A servo motor's encoder has its own bearings and sits on the motor shaft. Its case must not turn, yet must follow the shaft's small errors.

- Datum: shaft axis, in the plane of the fixed studs.
- Motor side: two studs, 6.5 mm across, M2.5 threads, 23 mm left and right of the axis.
- Encoder side: two pads, 6 mm across, M2.5 threads, 14 mm above and below the axis. The rest of the case stands 1 mm behind them.
- A 7 mm shaft turns through the middle.
- Movement: a lasting offset of up to 0.1 mm sideways, 0.02 mm of run-out up to 100 times a second, and now and then 0.2 mm along the shaft.
- Force on the encoder's bearings: at most 10 N sideways. Any turning of the case is a position error.
- 10,000 a year.

Stiff one way and soft in the others means thin beams, loaded along their length by torque and bent by everything else. I stamp the whole part flat from 0.3 mm stainless spring strip, which bears endless bending at such small strokes.

It is a floating frame with a slender beam on each of its four sides and a screw pad in the middle of each beam. The upper and lower beams hold the encoder and give up and down. The left and right ones sit on the studs and give sideways. Torque only pulls and pushes along them.

Each beam is 0.6 mm wide, with about 9.1 mm free on either side of its pad. One pair of beams has 4 × 12 × 190,000 × 0.0054 / 9.1³ = 65 N/mm, so 0.1 mm of offset and 0.02 mm of run-out together load the bearings with 0.12 × 65 = 7.8 N, within the 10 N allowed. Along the shaft it is softer still, as the strip is only half as thick as the beams are wide.

A 13 mm hole clears the shaft, and 0.8 mm fillets ease the beams' roots.

CAD program (build123d, mm):

```python
"""Encoder tether. A floating frame with a slender beam along each side and a screw's pad in each beam's middle. The encoder's beams give along y and the
studs' along x, at about 70 N/mm, and all of them along the shaft; torque only pulls and pushes along them, so it is stiff against turning."""

from build123d import *

M2_5_CLEAR = 2.9
STUD_R = 23
ENCODER_PCD = 28
TETHER_T, TETHER_BEAM, TETHER_SPAN, TETHER_PAD_R = 0.3, 0.6, 24.2, 3
TETHER_WINDOW, TETHER_BORE, TETHER_CORNER = 3.8, 13, 0.8
TETHER_STUDS = [(STUD_R, 0), (-STUD_R, 0)]
ENCODER_SCREWS = [(0, ENCODER_PCD / 2), (0, -ENCODER_PCD / 2)]

with BuildPart() as tether:
    with BuildSketch() as plate:
        Rectangle(2 * STUD_R + TETHER_BEAM, ENCODER_PCD + TETHER_BEAM)
        for beam, first in ((STUD_R, 0), (ENCODER_PCD / 2, 90)):
            with PolarLocations(beam - (TETHER_BEAM + TETHER_WINDOW) / 2, 2, first):
                Rectangle(TETHER_WINDOW, TETHER_SPAN, mode=Mode.SUBTRACT)
        with Locations(*TETHER_STUDS, *ENCODER_SCREWS):
            Circle(TETHER_PAD_R)
        fillet([v for v in plate.vertices() if abs(v.Y) > 0.01], TETHER_CORNER)
    extrude(amount=TETHER_T)
    Hole(TETHER_BORE / 2)
    with Locations(*TETHER_STUDS, *ENCODER_SCREWS):
        Hole(M2_5_CLEAR / 2)

result = tether.part
```
